A robot's gripper closes when a nut is drawn back toward the wrist. This screw moves the nut. Distances run forward from the wall behind the rear thrust bearing.

- Motor shaft: 4 mm with a flat, ends at 15.5 mm, turns at 250 rpm.
- Thrust bearings 6 × 12 × 4.5 at 0 to 4.5 and 61.5 to 66. Gripping loads the front one, opening the rear one.
- Plain bore of 6.1 mm in a plastic block, 66 to 78 mm.
- Nut: bronze, M8 × 1, 12 mm long; its middle travels from 29 to 49 mm.
- Room behind the nut: 24 mm wide.
- Axial force 1,320 N in use, 1,900 N at peak.
- The grip must hold with the power off.
- 40 robots a year, one screw in each.

I turn the screw in one piece from 303 stainless, which runs well in bronze and survives rain in the open hand.

The M8 × 1 thread climbs at only 2.5°, well below its friction angle, so the load can't turn it back. It is 41.5 mm long and covers the nut's whole travel. A 6.7 mm relief ends it at the collar.

Gripping pushes the screw forward. The shoulder from 8 to 6 mm passes that to the front bearing: 1,900 N on 14.7 mm² is 130 MPa, below the steel's yield. The 6 mm journal beyond it runs in the plastic block.

At the rear an 11 mm collar takes the motor shaft in a 4 mm bore, with an M3 set screw on the flat. The rear journal has only 1 mm of wall round that bore. That is acceptable, since only opening loads its bearing.

The part in build123d (millimetres):

```python
"""Lead screw. It stands between two thrust bearings: the front one takes the grip, the rear one the opening.
z runs forward, and the face of the wall behind the rear bearing, the brief's zero, is at z = 134."""

from build123d import *

GRIP_WALL = 130
NOSE_BLOCK = (200, 254)
THRUST_T = 4.5  # thrust ball bearings
THRUST_Z, THRUST_BACK = NOSE_BLOCK[0] - THRUST_T, GRIP_WALL + 4
PITCHES = {2: 0.4, 2.5: 0.45, 3: 0.5, 4: 0.7, 5: 0.8, 6: 1, 8: 1.25}
X = Vector(1, 0, 0)
Y = Vector(0, 1, 0)
DOWN = (Align.CENTER, Align.CENTER, Align.MAX)
CUT = Mode.SUBTRACT


def facing(spot, way):
    """A place at spot whose z points along way."""
    way = Vector(way).normalized()
    return Plane(spot, x_dir=(X if abs(way.X) < 0.9 else Y).cross(way).cross(way) * -1, z_dir=way).location


def turned(*outline, mode=Mode.ADD):
    """Revolves an outline of (diameter, z) about z; a third number chamfers that corner."""
    spots, points = [Vector(c[0] / 2, c[1]) for c in outline], []
    for k, c in enumerate(outline):
        beside = (spots[k - 1], spots[(k + 1) % len(spots)])
        points += [spots[k] + (b - spots[k]).normalized() * c[2] for b in beside] if len(c) > 2 else [spots[k]]
    revolve(Face(Wire.make_polygon([(p.X, 0, p.Y) for p in points])), Axis.Z, mode=mode)


def drill(spots, way, d, depth, lead_in=0.0):
    """Holes in a face that looks along way."""
    with Locations(*(facing(p, way) for p in spots)):
        Cylinder(d / 2, depth, align=DOWN, mode=CUT)
        if lead_in:
            Cone(d / 2, d / 2 + lead_in, lead_in, align=DOWN, mode=CUT)


def tap(spots, way, m, depth, blind=True):
    drill(spots, way, m, depth)
    if blind:
        drill(spots, way, round(m - PITCHES[m], 2), depth + 3 * PITCHES[m])


SCREW_FROM, SCREW_SET = THRUST_BACK + THRUST_T, GRIP_WALL + 15

back = NOSE_BLOCK[0]
with BuildPart() as screw:
    turned((4, THRUST_BACK + 0.5), (6, THRUST_BACK + 0.5, 0.3), (6, SCREW_FROM), (11, SCREW_FROM, 0.4), (11, 152, 0.4), (6.7, 152), (6.7, 154), (8, 154), (8, THRUST_Z, 0.3), (6, THRUST_Z), (6, back + 7, 0.3), (0, back + 7), (0, 151), (4, 151))
    tap([(5.5, 0, SCREW_SET)], X, 3, 5, blind=False)

result = screw.part
```
